We need the piece that closes the right side of a robot arm's shoulder fork, 1,200 a year, indoors. Datum: shoulder axis and arm mid-plane; x forward, z up, y outward.

- Shoulder face: y 60, x ±59, z −99 to −62. M5 threads (±50, −90), (±54, −71); 5 mm pins (±26, −69).
- Swinging arm: face at y 48.
- Bearing journal: 44 mm pilot, 62 mm flange seated at y 56, four M3 on 53 mm at 45°.
- Arm's stop: 16 mm head at radius 49, reaching y 58, swinging ±121° from straight down. It presses buffers 17 wide, 8.5 high and 5 thick with 1.9 kN.
- Cover: seats at y 68; outline R61 about the axis, R34 about (±16, −64). M3 at (±37.5, 40), (±52, −23), (±36, −84); cable saddles' M3 at (±17, 52), (±17, −92).
- Wires: two 6 mm bundles pass outward within x ±12, z −93 to −70. M4 for clips (±15.5, −65), for earth (−36, −54).

The stop's 1.9 kN and the journal both end in this piece, so it is one stiff A356 sand casting. It lies flat in the mould and needs no core, and is milled from both sides.

Outside the journal's recess it is 18 mm thick, from y 50 to 68, which leaves 2 mm to the arm. Over the shoulder's face it thins to 8 mm. Two pins 52 mm apart locate it; the M5 screws only clamp.

The stop runs in a curved track 17 mm wide and 8.5 deep, with 9.5 mm of metal behind it. The cover's threads at (±52, −23) lie over that track. They are drilled a pitch less deep than the others, which leaves 0.95 mm of floor: the thinnest place. A 68 mm recess takes the journal's flange, and a 24 × 23 mm window lets the wires through.

CAD program (build123d, mm):

```python
"""Side plate. The origin is on the arm's mid-plane, 295 mm below the shoulder axis; x is forward, z up, and outward is -y."""

import math
from collections import namedtuple
from functools import cache
from build123d import *

SHOULDER_HEIGHT = 295
UPPER_LENGTH = 230
RANGE = {"J1": (-240, 240), "J2": (-120, 120), "J3": (0, 160), "J4": (-200, 200), "J5": (-120, 120), "J6": (-360, 360)}
DRAFT = 1  # degrees, on castings and mouldings
STOCK = 1.5  # left on cast faces that are machined
PLATE = 2
LEAD_IN = 0.5
FIT = 0.02
DOWEL = 5
PITCH = {2.5: 0.45, 3: 0.5, 4: 0.7, 5: 0.8, 6: 1, 8: 1.25, 10: 1.5}
CLEAR = {2.5: 2.9, 3: 3.4, 4: 4.5, 5: 5.5, 6: 6.6, 8: 9}
Belt = namedtuple("Belt", "pitch width teeth driven driver lift")  # lift: from the motor's face to the middle of the belt
BELT = {"J1": Belt(3, 9, 66, 42, 36, 17), "J2": Belt(3, 9, 76, 36, 24, 9.8), "J3": Belt(3, 6, 86, 24, 20, 9),
        "J4": Belt(2, 4, 74, 48, 30, 8), "J5": Belt(2, 4, 150, 24, 30, 11), "J6": Belt(2, 4, 110, 30, 30, 11), "Brake": Belt(2, 4, 74, 30, 30, 6)}
STOP_R, OVERRUN = {"J1": 55, "J2": 49, "J3": 31}, {"J1": 2, "J2": 1, "J3": 1.5}  # radius of the track; degrees from the controller's limit to the buffer
LUG = {"J1": 13, "J2": 16, "J3": 10}
TRACK, TRACK_DEPTH, BUFFER = {"J2": 17, "J3": 11}, {"J2": 8.5, "J3": 13}, {"J2": 5, "J3": 10}  # buffer: from the lug to the end of the track
STOP_TURN = -15
BASE_HALF = 67
J1_SEAT = 157
EAR = [(0, SHOULDER_HEIGHT, 61), (-16, 231, 34), (16, 231, 34)]
EAR_IN = 50
EAR_SEAT = 60
EAR_PLATE = 68
SEAT_HALF, SEAT_BOTTOM, SEAT_TOP = 59, 196, 233  # where the side plate is bolted on
TRUNNION_SEAT, CHANNEL, CHANNEL_BOTTOM, CHANNEL_TOP = 56, 24, 202, 225
CHEEK_LEAN = 18
CHEEK_OUT = 50
TRUNNION = (62, 3, 53, 44, 24)  # flange, its thickness, bolt circle, pilot, bore
ELBOW_HALF = 42
J4_BELT_X, J4_LUG = 10, (28.5, 47)
NECK_BACK = -214
MOTOR_FLOOR = 27
BOX_TOP = 18
SHELL_DRAFT = 0.6
TOOL_CABLE = 7
SADDLE_PITCH = 34
SADDLE_Z = (203, 347)
SADDLE_SCREWS = [(s * SADDLE_PITCH / 2, z) for z in SADDLE_Z for s in (-1, 1)]
EAR_SCREWS = [(s * x, z) for x, z in ((37.5, 335), (52, 272), (36, 211)) for s in (-1, 1)]
LEFT = Rot(-90, 0, 0)
RIGHT = Rot(90, 0, 0)
BACK = Rot(0, -90, 0)
ABOUT_FACE = Rot(0, 0, 180)
ON, UNDER = (Align.CENTER, Align.CENTER, Align.MIN), (Align.CENTER, Align.CENTER, Align.MAX)
J2_AXIS = Pos(0, 0, SHOULDER_HEIGHT)
CHEEKS = Pos(0, 0, UPPER_LENGTH) * Rot(0, CHEEK_LEAN, 0)  # in the upper arm


def frame(origin, x, z):
    return Plane(origin, x, z).location


def rise(z):
    return Pos(0, 0, z)


def spots(at, points):
    return [at * Pos(*p) for p in points]


def ring(at, pcd, count, start=0):
    return [at * Rot(0, 0, start + 360 * k / count) * Pos(pcd / 2, 0) for k in range(count)]


SEAT_SCREWS, SEAT_DOWELS = [(-50, 205), (50, 205), (-54, 224), (54, 224)], [(-26, 226), (26, 226)]
CHEEK_FACES = [CHEEKS * Pos(0, -CHEEK_OUT, 0) * RIGHT, CHEEKS * Pos(0, CHEEK_OUT, 0) * ABOUT_FACE * RIGHT]
CLIP_BORE = {"Shoulder clip": 6, "Cheek clip": 5, "Hand clip": TOOL_CABLE}
CLIP_LEG = 8
CLIP_PAIRS = {"Shoulder clip": Pos(0, -EAR_PLATE, CHANNEL_TOP + 5) * RIGHT, "Cheek clip": CHEEK_FACES[0] * Pos(0, -54)}  # back to back, for power and signals
CLIP_AT = {**{name: ring(at, CLIP_BORE[name] + 3, 2, 180) for name, at in CLIP_PAIRS.items()},
           "Hand clip": [rise(BOX_TOP) * Rot(0, SHELL_DRAFT, 0) * Pos(46, 18) * Rot(0, 0, 225)]}
CLIP_SCREWS = {name: [at * Pos(CLIP_BORE[name] / 2 + CLIP_LEG, 0) for at in places] for name, places in CLIP_AT.items()}
J2_TRUNNION = J2_AXIS * Pos(0, -TRUNNION_SEAT, 0) * RIGHT
EARTHS = {"base": Pos(-10, BASE_HALF, 77) * LEFT,  # a bare M4 thread in each link that holds 200 V
          "shoulder": Pos(-36, -EAR_PLATE, 241) * RIGHT, "upper arm": CHEEK_FACES[0] * Pos(-27, -46),
          "elbow": Pos(J4_BELT_X - BELT["J4"].lift + PLATE, -J4_LUG[0], J4_LUG[1] + 14) * BACK, "forearm": Pos(NECK_BACK + 6, -MOTOR_FLOOR, 20) * RIGHT}


def arc_angle(j, chord):
    return 2 * math.degrees(math.asin(chord / 2 / STOP_R[j]))


TRACK_AT = {"J1": rise(J1_SEAT), "J2": J2_AXIS * frame((0, -EAR_IN - TRACK_DEPTH["J2"], 0), (0, 0, -1), (0, 1, 0)),
            "J3": Pos(0, TRACK_DEPTH["J3"] - ELBOW_HALF, 0) * RIGHT * Rot(0, 0, sum(RANGE["J3"]) / 2 - 90 - CHEEK_LEAN + STOP_TURN)}
LUG_SWING = {j: (RANGE[j][1] - RANGE[j][0]) / 2 + OVERRUN[j] for j in LUG}  # each way
TRACK_HALF = {j: LUG_SWING[j] + arc_angle(j, BUFFER[j] + (LUG[j] - TRACK[j]) / 2) for j in TRACK}


def trunnion_holes(at):
    return ring(at, TRUNNION[2], 4, 45)


def oblong(u0, u1, v0, v1, r):
    return [(u1 - r, v1 - r, r), (u0 + r, v1 - r, r), (u0 + r, v0 + r, r), (u1 - r, v0 + r, r)]


def wrapped(outline):
    """The face that tangents round the outline's circles enclose."""
    if len(outline) == 1:
        return Face(Wire.make_circle(outline[0][2], Plane(outline[0][:2])))
    runs = []
    for (u0, v0, r0), (u1, v1, r1) in zip(outline, outline[1:] + outline[:1]):
        way = math.atan2(v1 - v0, u1 - u0) - math.asin((r1 - r0) / math.hypot(u1 - u0, v1 - v0))
        along, out = Vector(math.cos(way), math.sin(way)), Vector(math.sin(way), -math.cos(way))
        runs.append((Vector(u0, v0) + out * r0, Vector(u1, v1) + out * r1, along))
    edges = []
    for (start, end, along), (following, _, _) in zip(runs, runs[1:] + runs[:1]):
        edges.append(Edge.make_line(start, end))
        if (following - end).length > 1e-6:
            edges.append(Edge.make_tangent_arc(end, along, following))
    return Face(Wire(edges))


def prism(outline, at, height, draft=0, edge=0):
    """The outline drawn from a place along its z, with draft, and with its far edge rounded."""
    with BuildPart() as body:
        extrude(wrapped(outline), amount=height, dir=(0, 0, 1), taper=draft)
        if edge:
            fillet(body.faces().sort_by(Axis.Z)[-1].edges(), edge)
    return at * body.part


def across(outline, y0, y1, edge=0):
    """A straight body from y0 to y1; cores have their edges rounded."""
    with BuildPart() as body:
        add(prism(outline, Pos(0, y1, 0) * RIGHT, y1 - y0))
        if edge:
            fillet(body.faces().filter_by(Axis.Y).edges(), edge)
    return body.part


def turned(*profile):
    """A body of revolution about z, through (diameter, z) or (diameter, z, chamfer)."""
    points = []
    for k, p in enumerate(profile):
        here, neighbours = Vector(p[0] / 2, p[1]), (profile[k - 1], profile[(k + 1) % len(profile)])
        points += [here + (Vector(q[0] / 2, q[1]) - here).normalized() * p[2] for q in neighbours] if len(p) > 2 else [here]
    with BuildPart() as body:
        with BuildSketch(Plane.XZ):
            with BuildLine():
                Polyline(*points, close=True)
            make_face()
        revolve(axis=Axis.Z)
    return body.part


def cut(*bodies):
    add(list(bodies), mode=Mode.SUBTRACT)


def face_off(at, size=400):
    """Takes away all that stands above a machined face."""
    with Locations(at):
        Box(size, size, 100, align=ON, mode=Mode.SUBTRACT)


def bore(places, d, depth, lead_in=0):
    with Locations(*places):
        Cylinder(d / 2, depth, align=UNDER, mode=Mode.SUBTRACT)
        if lead_in:
            Cone(d / 2, d / 2 + lead_in, lead_in, align=UNDER, mode=Mode.SUBTRACT)


def spot_face(places, d, height):
    with Locations(*places):
        Cylinder(d / 2, height, align=ON, mode=Mode.SUBTRACT)


def tap(places, m, depth, pitches=3):
    """Blind threads, drilled so many pitches deeper."""
    core, drilled = m - PITCH[m], depth + pitches * PITCH[m]
    hole = turned((0, 0), (m, 0), (m, -depth), (core, -depth), (core, -drilled), (0, -drilled - 0.3 * core))
    cut(*(at * hole for at in places))


def curved(radius, half_angle, width, height):
    """A round-ended bar along an arc about z, with its middle on x."""
    with BuildPart() as bar:
        with BuildSketch():
            SlotArc(Edge.make_circle(radius, start_angle=-half_angle, end_angle=half_angle), width)
        extrude(amount=height)
    return bar.part


def stop_track(j):
    cut(TRACK_AT[j] * curved(STOP_R[j], TRACK_HALF[j], TRACK[j], TRACK_DEPTH[j] + 1))


@cache
def side_plate_casting():
    face = Pos(0, -EAR_PLATE - STOCK, 0) * ABOUT_FACE * RIGHT
    with BuildPart() as casting:
        add(prism(EAR, face, EAR_PLATE - EAR_IN + STOCK, DRAFT))
        cut(prism(oblong(-90, 90, 150, SEAT_TOP + 2, 5), Pos(0, -EAR_IN, 0) * RIGHT, EAR_SEAT - EAR_IN - STOCK, 3))
        add(prism(oblong(-SEAT_HALF, SEAT_HALF, SEAT_BOTTOM + 0.5, SEAT_TOP, 4), face, EAR_PLATE - EAR_SEAT + 2 * STOCK, DRAFT))
        cut(prism([(0, SHOULDER_HEIGHT, TRUNNION[3] / 2 - STOCK)], Pos(0, -EAR_IN, 0) * RIGHT, 25, 2))
    return casting.part


CHANNEL_OUTLINE = oblong(-CHANNEL / 2, CHANNEL / 2, CHANNEL_BOTTOM, CHANNEL_TOP, 7)
PLATE_FACE, PLATE_RECESS = Pos(0, -EAR_PLATE, 0) * RIGHT, TRUNNION[0] + 6
PLATE_THREADS = spots(PLATE_FACE, EAR_SCREWS + SADDLE_SCREWS)
OVER_TRACK = PLATE_THREADS[2:4]  # drilled a pitch less, so that the floor of the stop's track stays whole

with BuildPart() as plate:
    add(side_plate_casting())
    face_off(J2_AXIS * PLATE_FACE)
    cut(across(oblong(-90, 90, 150, SEAT_TOP + 1, 0), -EAR_SEAT, 0))
    spot_face([J2_TRUNNION], PLATE_RECESS, 20)
    bore([J2_TRUNNION], TRUNNION[3], 10, LEAD_IN)
    cut(across(CHANNEL_OUTLINE, -EAR_PLATE, -EAR_SEAT))
    bore(trunnion_holes(J2_TRUNNION), 3, 10)
    bore(spots(PLATE_FACE, SEAT_SCREWS), CLEAR[5], 10)
    bore(spots(PLATE_FACE, SEAT_DOWELS), DOWEL + FIT, 10)
    for at in PLATE_THREADS:
        tap([at], 3, 6.8, 2 if at in OVER_TRACK else 3)
    tap([EARTHS["shoulder"]], 4, 7.5)
    bore(CLIP_SCREWS["Shoulder clip"], 4, EAR_PLATE - EAR_SEAT)
    stop_track("J2")

result = plate.part
```
